The job is to press a strain wave gear's thin sleeve outward by 0.15 mm at two opposite places, through a flexible ball bearing of 25 mm bore, 6 mm width and 0.02 mm of play, at 2,000 rpm. From this part's rear face, the bearing occupies 0.5 to 6.5 mm forward and is pressed on from the front; a cross piece drives from the rear with two opposite tongues 3.985 mm wide, 2.8 mm long and between 9.5 and 12 mm radius, with up to 0.8 N m. A 15 mm hub sleeve passes through and may stand 0.2 mm off axis, and a washer of 22 mm bears on the front face; 3,000 a year, running in grease.

The bearing's play has to be taken up before the sleeve moves, so the oval's own lift is 0.165 mm. Together with 0.01 mm of press fit that makes 25.34 by 24.72 mm. The fit stretches the bearing's ring by 0.01 / 25, about 80 MPa. The outline is four tangent arcs, the two lobes reaching 35 degrees to either side of the long axis.

A round blank is turned from heat-treated 42CrMo4 bar, the slots are milled, then slots and oval are ground on an arbor in the bore. A shoulder 26.2 mm across and 0.5 mm thick stops the bearing. Beside it a relief of 24.4 mm diameter lies below the oval all round, so the wheel runs out freely. The front edge is bevelled to lead the bearing on.

The slots are 4 mm wide and 3 mm deep and lie along the short axis, which leaves the lobes whole. The 15.6 mm bore gives the sleeve 0.3 mm of float.

The part in FreeCAD (millimetres):

```python
"""Cam. Long along x; the slots lie along its short axis. The oval is ground on a round blank, and runs out in a relief at the shoulder."""

import math
import FreeCAD as App
import Part
from FreeCAD import Vector

EDGE = 0.4
LEAD_IN = 0.3
LIFT = 0.15
RELIEF_W = 0.7
WAVE_BORE = 25
WAVE_H = 6
BALL_PLAY = 0.02
HUB_D = 15
SLOT_W = 4
FLOAT = 0.3
FLOAT_BORE = HUB_D + 2 * FLOAT
CAM_SHOULDER_D, CAM_SHOULDER_H, CAM_SLOT_DEPTH, CAM_RELIEF_D = 26.2, 0.5, 3, 24.4
CAM_GRIP = 0.01  # the ground oval over the bearing's bore, as k5
CAM_LIFT = LIFT + BALL_PLAY - CAM_GRIP / 2  # makes up for the play that is left in the bearing
LOBE_ANGLE = 35  # the oval is two lobes, which reach this far to either side of the long axis, and two flatter arcs between them
LOBE_OFFSET = CAM_LIFT / (1 - (1 - LOBE_ANGLE / 90) / math.cos(math.radians(LOBE_ANGLE)))
CAM_H, CAM_FACE_D = WAVE_H + CAM_SHOULDER_H, 24.2


def polar(radius, angle):
    return radius * math.cos(math.radians(angle)), radius * math.sin(math.radians(angle))


def oval(d):
    """The wave generator's outline, long along x and as far round as a circle of diameter d."""
    lobe_r = d / 2 + CAM_LIFT - LOBE_OFFSET
    x, y = polar(lobe_r, LOBE_ANGLE)
    x += LOBE_OFFSET
    long_r = LOBE_OFFSET + lobe_r
    # the flatter arcs are centred on the y axis, in line with the lobes' centres and ends
    angle = math.radians(LOBE_ANGLE)
    short_r = lobe_r + LOBE_OFFSET / math.cos(angle) - LOBE_OFFSET * math.tan(angle)
    arcs = [
        Part.Arc(Vector(x, -y, 0), Vector(long_r, 0, 0), Vector(x, y, 0)),
        Part.Arc(Vector(x, y, 0), Vector(0, short_r, 0), Vector(-x, y, 0)),
        Part.Arc(Vector(-x, y, 0), Vector(-long_r, 0, 0), Vector(-x, -y, 0)),
        Part.Arc(Vector(-x, -y, 0), Vector(0, -short_r, 0), Vector(x, -y, 0)),
    ]
    return Part.Face(Part.Wire([arc.toShape() for arc in arcs]))


def section(points):
    """Half section for a revolve about z, from (radius, height) corners."""
    # drawn along y, so that the seams of the revolved faces fall in a slot
    corners = [Vector(0, r, z) for r, z in points]
    return Part.Face(Part.makePolygon(corners + corners[:1]))


bore, shoulder, relief, face = FLOAT_BORE / 2, CAM_SHOULDER_D / 2, CAM_RELIEF_D / 2, CAM_FACE_D / 2
seat_z = CAM_SHOULDER_H + RELIEF_W
blank = section([(bore + LEAD_IN, 0), (shoulder, 0), (shoulder, CAM_SHOULDER_H), (relief, CAM_SHOULDER_H), (relief, seat_z), (shoulder, seat_z),
                 (shoulder, CAM_H - shoulder + face), (face, CAM_H), (bore + EDGE, CAM_H), (bore, CAM_H - EDGE), (bore, LEAD_IN)])
blank = blank.revolve(Vector(0, 0, 0), Vector(0, 0, 1), 360)

seat = oval(WAVE_BORE + CAM_GRIP).extrude(Vector(0, 0, WAVE_H)).translated(Vector(0, 0, CAM_SHOULDER_H))
ground = Part.makeCylinder(CAM_SHOULDER_D, WAVE_H, Vector(0, 0, CAM_SHOULDER_H)).cut(seat)

half = SLOT_W / 2
slot_points = [(-half - LEAD_IN, 0), (half + LEAD_IN, 0), (half, LEAD_IN), (half, CAM_SLOT_DEPTH), (-half, CAM_SLOT_DEPTH), (-half, LEAD_IN)]
slot_corners = [Vector(x, -CAM_SHOULDER_D, z) for x, z in slot_points]
slots = Part.Face(Part.makePolygon(slot_corners + slot_corners[:1])).extrude(Vector(0, 2 * CAM_SHOULDER_D, 0))

result = blank.cut(ground).cut(slots)
Part.show(result)
```
